Fixed half of a lid hinge; two a product, 6,000 a year, left and right preferably the same.

Measure from the pin's axis, y rearwards, z up, in mm. The deck is flat at z −5.5 and has two M3 threads at y 13, 8 apart along the pin, for pan-head screws with heads 5.6 across. The pin is 5 mm stainless steel. It enters from either side and turns in this part. A washer, 10 across, runs against one end.

Shut, the lid's rear wall stands 6 in front of the axis at deck level. Open at 102°, that wall slopes 11° down to the rear and crosses 6.2 above the axis. The lid has to come to rest here, on this part, and stay open.

Lid and fittings weigh about 1 N, shared by two hinges. Expect wiping with 70% ethanol.

Knuckle, foot and stop have the same section all along the pin, so the leaf is sawn from an extruded 6063-T6 bar, 16 long. A jig then places the holes. Anodising protects it against ethanol.

The knuckle has a 5 mm radius: 2.4 of metal round the pin, and 1 mm of air to the closed lid. The bore is 5.1, so the pin turns freely. Both ends are countersunk, because the pin may enter from either side; one part thus serves left and right.

The foot is 3 thick and reaches to y 20, with two 3.4 holes at y 13. Their play lets both hinges be lined up before tightening.

At the rear edge an upstand, 3 wide, is the lid's stop. Its top slopes by 11° and lies exactly in the plane of the open lid's wall, so the lid rests on a face and not on an edge. The screw heads clear it by 1.2.

CAD program (CadQuery, mm):

```python
"""Deck leaf."""

import math
import cadquery as cq

DRAFT = 1
M3_CLEAR = 3.4


def tan(degrees):
    return math.tan(math.radians(degrees))


LID_OPEN = 102
HINGE_Z = 5.5
LID_OFF = 6
LEAF_W = 16
KNUCKLE_R = 5
TAB_END = 20
TAB_T = 3
STOP_W = 3  # upstand at the tab's end
LEAF_SCREW_PITCH, LEAF_SCREW_Y = 8, 13
LEAF_SCREWS = [(s * LEAF_SCREW_PITCH / 2, LEAF_SCREW_Y) for s in (-1, 1)]
PIN_D = 5
PIN_RUN = 5.1


def deck_leaf_section():
    """Corners (y, z, radius) about the pin. The open lid lies on the upstand's sloping top."""
    lean, stop, tab = LID_OPEN - DRAFT - 90, TAB_END - STOP_W, TAB_T - HINGE_Z
    reach = (LID_OFF + HINGE_Z * tan(DRAFT)) * math.cos(math.radians(DRAFT)) / math.cos(math.radians(lean))
    return [(-KNUCKLE_R, -HINGE_Z, 0), (TAB_END, -HINGE_Z, 0), *[(y, reach - y * tan(lean), 0.5) for y in (TAB_END, stop)], (stop, tab, 0.5),
            (KNUCKLE_R, tab, 0.5), (KNUCKLE_R, KNUCKLE_R, KNUCKLE_R), (-KNUCKLE_R, KNUCKLE_R, KNUCKLE_R)]


def leaf_bar(section):
    """A hinge leaf as sawn from its extruded profile."""
    bar = cq.Workplane("YZ").polyline([(y, z) for y, z, _ in section]).close().extrude(LEAF_W / 2, both=True)
    for y, z, radius in section:
        if radius:
            bar = bar.edges("|X").edges(cq.selectors.NearestToPointSelector((0, y, z))).fillet(radius - 0.01)
    return bar


leaf = leaf_bar(deck_leaf_section())
for side in ("<X", ">X"):
    leaf = leaf.faces(side).workplane(origin=(0, 0, 0)).cskHole(PIN_RUN, PIN_D + 1, 90)
leaf = (
    leaf.copyWorkplane(cq.Workplane("XY", origin=(0, 0, KNUCKLE_R)))
    .pushPoints(LEAF_SCREWS)
    .hole(M3_CLEAR)
)

result = leaf
```
